Swinging cutter for a slope mower's rotor, 1,600 a year before spares. It pivots on a 20 mm bush, 165 mm from a spindle that turns clockwise seen from above at about 3,200 rpm, and must swing freely back from stones. The carrier above it is 8 mm thick and clears the blade's flat by 0.5 mm; its arm widens from 48 mm, 26 mm outside the pivot, to 92 mm, 50 mm from the spindle. The cut has to reach at least 250 mm from the spindle, but the deck's side wall and the neighbouring rotor leave only 100 mm round the pivot at any swing. It should also lift the grass and throw the clippings, and it works in sand, soil and wet growth.

Sand wears the edge and stones hit it, so I take 4 mm wear plate of 450 HB, laser-cut and bent.

The blade runs 88 mm out from its hole, so its tip corner would cut at 254 mm from the spindle if the blade stood straight out. But the wing puts the centre of mass 7 mm behind the blade's centreline, 44 mm out from the hole, so the blade runs 9° ahead and the corner cuts at 251 mm, 1 mm more than it must. No corner is more than 92 mm from the hole, which leaves 8 mm inside the given room. The hole is 21 mm on the 20 mm bush, so dirt can't bind it. The blade swings back freely to about 98° from straight out, which draws the tip corner in to 201 mm. There the wing, whose top stands 12 mm above the carrier's underside, strikes the carrier's edge. A hard hit on a stone can throw it that far, so the wing's bend must be checked for cracks after one.

At about 0.17 kg, centred 209 mm out, the pull is 0.17 × 0.209 × 335² = 4.0 kN. Beside the hole, 19 × 4 mm of steel remains, which gives 53 MPa.

The leading edge is ground to 30° from above, so it cuts at the blade's lowest face. Behind it, a 26 mm wing rises 30° to lift grass. Plate this hard cracks in a tight bend: at 20 mm inside radius the outer fibre stretches 4 / 44 = 9 %. The bend lies across the rolling direction.

The part in CadQuery (millimetres):

```python
"""Blade. Swings about its hole; the edge leads on -Y, the wing trails.
No corner is more than 92 from the hole, so at any swing it keeps 8 off the deck's side and 15 off the other rotor."""

import math
import cadquery as cq

BLADE_L = 88
BLADE_T = 4


def tan(angle):
    return math.tan(math.radians(angle))


def polar(r, angle, about=(0, 0)):
    return about[0] + r * math.cos(math.radians(angle)), about[1] + r * math.sin(math.radians(angle))


BLADE_EDGE, BLADE_HEEL, BLADE_ROOT, BLADE_BEVEL = -27, 27, 20, 30
WING_X, WING_W, WING_RISE, WING_R = (44, 77), 26, 30, 5 * BLADE_T  # wear plate takes a wide bend, across its rolling direction

root = BLADE_ROOT
outer_r = WING_R + BLADE_T
setback = outer_r * tan(WING_RISE / 2)  # from the theoretical corner to where the bend starts
bend_y = BLADE_HEEL - setback
bend_end = BLADE_L - (BLADE_L - WING_X[1]) * setback / WING_W

flat = [
    (-22, -root),
    (22, -root),
    (30, BLADE_EDGE),
    (BLADE_L, BLADE_EDGE),
    (BLADE_L, bend_y),
    (WING_X[0] - 6 * setback / (BLADE_HEEL - root), bend_y),
    (WING_X[0] - 6, root),
    (-22, root),
]
plate = (
    cq.Workplane("XY")
    .polyline(flat).close()
    .extrude(BLADE_T)
    .edges("|Z").edges("<X").fillet(root - 2)
    .faces(">Z").workplane(origin=(0, 0, 0))
    .hole(21)  # loose on its bush, so that it can't bind
)

centre = (bend_y, outer_r)
bend = (
    cq.Workplane("YZ", origin=(WING_X[0], 0, 0))
    .moveTo(*polar(outer_r, -90, centre))
    .threePointArc(polar(outer_r, -90 + WING_RISE / 2, centre), polar(outer_r, -90 + WING_RISE, centre))
    .lineTo(*polar(WING_R, -90 + WING_RISE, centre))
    .threePointArc(polar(WING_R, -90 + WING_RISE / 2, centre), polar(WING_R, -90, centre))
    .close()
    .extrude(bend_end - WING_X[0])
)

wing_plane = cq.Plane(origin=(0, BLADE_HEEL, 0), xDir=(1, 0, 0), normal=(0, *polar(1, 90 + WING_RISE)))
wing = (
    cq.Workplane(wing_plane)
    .polyline([(WING_X[0], setback), (bend_end, setback), (WING_X[1], WING_W), (WING_X[0], WING_W)]).close()
    .extrude(BLADE_T)
)

bevel = (
    cq.Workplane("YZ")
    .polyline([(BLADE_EDGE, 0), (BLADE_EDGE + 8, 8 * tan(BLADE_BEVEL)), (BLADE_EDGE, 8)]).close()
    .extrude(BLADE_L + 1)
)

result = plate.union(bend).union(wing).cut(bevel)
```
